The start button of a window cleaning robot should be ringed with light. Two lamps sit on a board below it; this part brings their light to the surface and also keeps the button from falling out.

Datum: the button's axis, at the inner face of the handle's wall, z outward. The wall is 2.2 mm thick, with a hole of 19.1 mm. The button's cap is 14.6 mm across and moves 0.3 mm. It has a brim of 17 mm, whose upper face rests at z = -1.7 and must not rub. The board's face is at z = -7.8. Two screw posts of 6 mm stand on the wall's inner face, 15 mm to either side of the axis.

Wet hands touch the surface, so it should be flush and without sharp edges. The part goes in from inside and stays for good. One per robot, 100,000 a year.

Clear polycarbonate carries the light and stands knocks. The part is a plain ring, injection-moulded, with its gate on the flange where nobody sees it.

The ring fills the space between button and wall: 19 mm outside and 14.9 mm inside, which leaves the cap 0.15 mm a side. It ends flush with the handle at z = 2.2, and both upper edges are chamfered for wet fingers, the outer one by 0.3 mm.

A flange under the wall, 22.2 mm across and 1.2 mm thick, sets the height and takes the glue. The screw posts begin 12 mm from the axis, so the flange, at 11.1 mm, passes between them.

The flange's lower face lies at z = -1.2, 0.5 mm above the button's brim. The ring overlaps the brim by about 1 mm, so the button can't come out, yet in normal use the two never touch and the button can't stick on the ring.

The model, in CadQuery:

```python
"""Light guide. Clear ring round the button; z = 0 under the grip's top"""

import cadquery as cq

WALL = 2.2
BUTTON_D = 14.6
GUIDE_D = 19.0


def revolved(points):
    """Points are (radius, z)."""
    return cq.Workplane("XZ").polyline(points).close().revolve(360, (0, 0, 0), (0, 1, 0))


inner, outer = BUTTON_D / 2 + 0.15, GUIDE_D / 2
result = revolved(
    [
        (inner, -1.2),
        (outer + 1.6, -1.2),
        (outer + 1.6, 0),
        (outer, 0),
        (outer, WALL - 0.3),
        (outer - 0.3, WALL),
        (inner + 0.1, WALL),
        (inner, WALL - 0.3),
    ]
)
```
